- Carries the circuit board inside a sealed round housing on an underwater machine, so that board and lid come out together.
- Housing: 84 mm bore, 143 mm deep from the lid's inner face. Datum: the housing's axis at that face.
- Lid: two M4 threads, 11 mm to each side of the axis and 3 mm above it. Six M12 cable sockets, each with a 3 mm lead inside, pass through it, in rows 20 mm above and below the axis, 22 mm apart.
- Board: 110 x 60 x 1.6 mm, on 8 mm press-in standoffs for 4.2 mm holes, spaced 100 x 50 mm. Its plugs are on top, and wires from all six sockets must reach them.
- Dry inside; knocks and vibration from driving over stones.
- Four a year.

Everything hangs from the lid, so the tray is an L: a foot screwed to the lid and a shelf for the board. One fold in 2 mm sheet gives that. 5052-H32 takes the tight bend, 2 mm on the inside, and no weld or sea water reaches it.

The shelf lies 11 mm below the axis, so the board sits close to the widest part of the bore. It is 64 mm wide, 2 mm more than the board at each side, and its corners clear the bore by nearly 8 mm. At 134 mm long it leaves 9 mm before the housing's floor.

The lower sockets end up under the shelf. Three 13 mm holes, 22 mm apart and 15 mm from the lid, let their wires rise to the plugs on top. Sharp edges would chafe the wires as the machine shakes, so the holes are rounded to 0.5 mm on both faces, before the sheet is folded. The foot is 24 mm high and fits between the two socket rows, with 4.5 mm holes for the M4 screws.

The part in CadQuery (millimetres):

```python
"""Tray."""

import cadquery as cq

SOCKET_GRID = (22, 40)
TRAY_T, TRAY_DROP, TRAY_FOOT, TRAY_LENGTH, TRAY_R, TRAY_SCREWS = 2, 11, 12, 134, 3, ((-11, 3), (11, 3))
BOARD_W = 60
BOARD_HOLES = (100, 50)
BOARD_AT = 76
WIRE_HOLE = 13
WIRE_HOLE_AT = 15
WIRE_HOLE_ROUND = 0.5  # on both faces, so that the edges don't chafe the wires

INNER_R, OUTER_R = TRAY_R - TRAY_T / 2, TRAY_R + TRAY_T / 2
BOTTOM, TOP = -TRAY_DROP - TRAY_T / 2, -TRAY_DROP + TRAY_T / 2

part = (
    cq.Workplane("XY")
    .moveTo(TRAY_LENGTH, BOTTOM)
    .lineTo(OUTER_R, BOTTOM)
    .tangentArcPoint((0, BOTTOM + OUTER_R), relative=False)
    .lineTo(0, TRAY_FOOT)
    .lineTo(TRAY_T, TRAY_FOOT)
    .lineTo(TRAY_T, TOP + INNER_R)
    .tangentArcPoint((TRAY_T + INNER_R, TOP), relative=False)
    .lineTo(TRAY_LENGTH, TOP)
    .close()
    .extrude((BOARD_W + 4) / 2, both=True)
)

part = (
    part.copyWorkplane(cq.Workplane("YZ", origin=(TRAY_T, 0, 0)))
    .pushPoints([(y, z) for z, y in TRAY_SCREWS])
    .hole(4.5)
)
part = (
    part.copyWorkplane(cq.Workplane("ZX", origin=(BOARD_AT, 0, 0)))
    .rarray(BOARD_HOLES[1], BOARD_HOLES[0], 2, 2)
    .hole(4.2)
)
part = (
    part.copyWorkplane(cq.Workplane("ZX", origin=(WIRE_HOLE_AT, 0, 0)))
    .pushPoints([(z * SOCKET_GRID[0], 0) for z in (-1, 0, 1)])
    .hole(WIRE_HOLE)
)

result = (
    part.edges("%CIRCLE")
    .filter(lambda e: abs(e.radius() - WIRE_HOLE / 2) < 0.1)
    .fillet(WIRE_HOLE_ROUND)
)
```
